- Ladder on the back of a rover model. It is also the rest for the rear lid when that is open.
- Datum: midway between two forks on the back plate, at their mid-height.
- The forks are 3 mm thick and lie flat, at 7.35 mm to either side. Each has a slot 2.1 mm wide, open to the rear, with prongs out to 3.7 mm from the slot's middle.
- Slot bottoms are 6.35 mm behind the lid's hinge axis, which is 11.2 mm above the datum. The lid is 3 mm thick and should open by 170° or more.
- A finger on the open lid presses the ladder down with 7 N.
- The table is 43.5 mm below the datum.
- Wanted at the foot: 25 N from behind; looks come first, so state what it bears.
- Goes on without glue or tools. Dry rooms. 20,000 a year.

Two things fix the ladder in height. Above the forks each rail widens from 2.2 to 3.7 mm, and this step sits on the prongs and takes the lid's 7 N. Below them the top rung lies against the inner prongs, so the ladder can't ride up. The rails are 0.1 mm wider than the fork slots and are pushed in from behind.

The top is 10.5 mm above the datum, where the lid comes to rest at about 174°. The foot stays 13.3 mm off the table.

Four rungs, 2.1 mm high at a pitch of 6.2 mm, and a curved bar at the foot join the rails. A push at the foot bends both rails over 28.7 mm: 30 × 6.6 / 28.7 = 7 N, well short of 25 N. Only friction keeps the rails from tilting out of the forks, so they may let go sooner; that must be tested. Thicker rails would look clumsy.

It is laser-cut from 3 mm birch plywood with the grain along the rails. The small holes near the top are routed.

The model, in build123d:

```python
"""Ladder, seen from behind. y is the height above the table, so the datum between the forks lies at y = 43.5; z = 0 is the face against the slot bottoms, and +z points to the rear."""

from build123d import *

T = 3.0  # sanded three-ply, gauged for each batch
KERF = 0.15  # a slit is one pass of the beam; measured for each batch, because it sets every press fit
CUTTER = 1.0  # diameter of the router bit; it leaves round corners in the small holes near the top
SCORE = 0.3  # the lines along the rails are scored this deep on the outer face
FACE = Plane.XY.offset(T)
BACK_TAB_Z = 43.5
RAIL_X = 7.35
RAIL_W = 2.2
LADDER_FOOT = 13.3
LADDER_TOP = 54.0
RUNGS, RUNG_PITCH, RUNG_H = 4, 6.2, 2.1


def line(*points, mode=Mode.ADD):
    """The track of the beam, one kerf wide."""
    for a, b in zip(points, points[1:]):
        SlotCenterPoint((Vector(a) + Vector(b)) / 2, b, KERF, mode=mode)


def arc(a, b, c, width=KERF, mode=Mode.ADD):
    SlotArc(Edge.make_three_point_arc(a, b, c), width, mode=mode)


clip_low, clip_high = BACK_TAB_Z - T / 2, BACK_TAB_Z + T / 2
with BuildPart() as part:
    with BuildSketch():
        with Locations((RAIL_X, clip_high)):
            Rectangle(RAIL_W, clip_high - LADDER_FOOT - 3, align=(Align.CENTER, Align.MAX))
        with BuildSketch() as head:
            with Locations((RAIL_X, clip_high)):
                Rectangle(3.7, LADDER_TOP - clip_high, align=(Align.CENTER, Align.MIN))
            fillet(head.vertices().group_by(Axis.Y)[-1], 1.3)
        with Locations((RAIL_X, 49.0)):
            Rectangle(5.0, 1.8)
        with Locations((RAIL_X, LADDER_FOOT + 3.6)):
            SlotOverall(7.2, 3.1, rotation=90)
        with Locations((RAIL_X, 52.3)):
            RectangleRounded(1.8, 1.4, CUTTER / 2, mode=Mode.SUBTRACT)
        mirror(about=Plane.YZ)
        with Locations(*[(0, clip_low - k * RUNG_PITCH) for k in range(RUNGS)]):
            Rectangle(2 * RAIL_X, RUNG_H, align=(Align.CENTER, Align.MAX))
        arc((-6.2, 17.3), (0, 16.1), (6.2, 17.3), 1.6)
    extrude(amount=T)
    with BuildSketch(FACE):
        for x in (-RAIL_X, RAIL_X):
            line((x, 46.9), (x, 49.9))
            line((x, 15.1), (x, 18.5))
    extrude(amount=-SCORE, mode=Mode.SUBTRACT)

result = part.part
```
